In a toy's battery bay, this piece joins two neighbouring AA cells in series and carries up to 1.3 A. Take the bay's end wall as z = 0, its floor as y = 0 and the midline between the cells as x = 0: the cells' axes lie at x ±7.35, y 9.0, one bringing its plus pip, which stands 1.2 mm proud of the cell's shoulder, the other a conical spring that is soldered on (foot 9.0 mm across, 0.6 mm wire, 6 N), while ribs stop the cells' ends at z 1.8, where the flat end of a reversed cell must not make contact. The ribs are 25.3 mm apart, with lips at their feet that stand 0.9 mm off the wall, 23 mm apart and 4 mm high; a slot of 6.3 × 0.5 mm passes through the 1.5 mm floor along the wall, with 17 mm free below, and 300,000 pieces a year are needed.

At 300,000 a year a progressive die pays, and it can make plate, dimples and fastening from one strip. Brass C260, 0.3 mm thick, conducts well, forms easily and is springy enough for a barb; nickel plating protects the contact faces.

The plate is 25.0 mm wide, so each edge slides 1.0 mm behind a lip. Two dimples rise 0.9 mm and bring the contact face to z 1.2. A pip reaches that; a flat end stopped at 1.8 stays 0.6 mm away. The dimples are 5.8 mm across at the base, which fits inside the spring's 7.8 mm foot but leaves it 1.0 mm of play all round. The foot stands only 0.8 mm from the rib, so a nest in the soldering fixture must centre it.

A 6.0 mm tail goes through the floor. The barb lanced from it, 2.4 mm wide and 7.5 mm long, springs out by about 0.7 mm and catches 0.2 mm below the floor, so the contact is simply pushed in. The 1.6 mm hole near the tail's end guides the strip through the die.

The part in CadQuery (millimetres):

```python
"""Link contact."""

from math import cos, radians, sin
import cadquery as cq

THIN_WALL = 1.5
CELL_Y = 18.0
CELL_PITCH = 14.7
BAY_FLOOR = 9.0
STRIP_T, STRIP_R, PLATE_H, PLATE_EDGE, DIMPLE_D, DIMPLE_H = 0.3, 1.2, 13.8, 2.2, 4.0, 0.9  # contacts; a dimple meets a cell's pip, or stands loosely inside the foot of the spring at its flat end
TAIL_W = 6.0
TAIL_L = 13.0
BARB_W = 2.4
BARB_L = 7.5
BARB_RISE = 5.5
BARB_SLOT = 0.5
TAIL_HOLE = 1.6
TAIL_HOLE_Y = -11.2


def symmetric(half):
    return [*half, *((-u, v) for u, v in half[::-1])]


def bent_strip(x, width, y, bend, length):
    """A tongue lanced from a contact, from y on the flat along +y: bent down by bend degrees, then straight for length."""
    def place(r, angle, along=0):
        a = radians(angle)
        return r * sin(a) + along * cos(a), r * cos(a) - along * sin(a) - STRIP_R

    low, high = STRIP_R, STRIP_R + STRIP_T
    return (
        cq.Workplane("YZ", origin=(x - width / 2, y, 0))
        .moveTo(*place(low, 0))
        .threePointArc(place(low, bend / 2), place(low, bend))
        .lineTo(*place(low, bend, length))
        .lineTo(*place(high, bend, length))
        .lineTo(*place(high, bend))
        .threePointArc(place(high, bend / 2), place(high, 0))
        .close()
        .extrude(width)
    )


def contact_layout(cells):
    """Half the plate's width, the middle of each dimple, and the root of the barb."""
    return cells * CELL_PITCH / 2 - PLATE_EDGE, [((k - (cells - 1) / 2) * CELL_PITCH, CELL_Y - BAY_FLOOR) for k in range(cells)], -THIN_WALL - 0.2 - BARB_L


cells = 2

half, middles, root = contact_layout(cells)
dimple = cq.Solid.makeCone(DIMPLE_D / 2 + DIMPLE_H, DIMPLE_D / 2, DIMPLE_H)
plate = (
    cq.Workplane("XY")
    .polyline(symmetric([(TAIL_W / 2 - 1, -TAIL_L), (TAIL_W / 2, 1 - TAIL_L), (TAIL_W / 2, 0), (half, 0), (half, PLATE_H)]))
    .close()
    .moveTo(0, root)
    .rect(BARB_W + 2 * BARB_SLOT, BARB_L + BARB_SLOT, centered=(True, False))
    .moveTo(0, TAIL_HOLE_Y)
    .circle(TAIL_HOLE / 2)
    .extrude(STRIP_T)
)
for u, v in middles:
    plate = plate.union(cq.Workplane(obj=dimple.translate(cq.Vector(u, v, STRIP_T))))
for u, v in middles:
    plate = plate.cut(cq.Workplane(obj=dimple.translate(cq.Vector(u, v, 0))))
plate = plate.union(bent_strip(0, BARB_W, root, BARB_RISE, BARB_L - 0.15))

result = plate
```
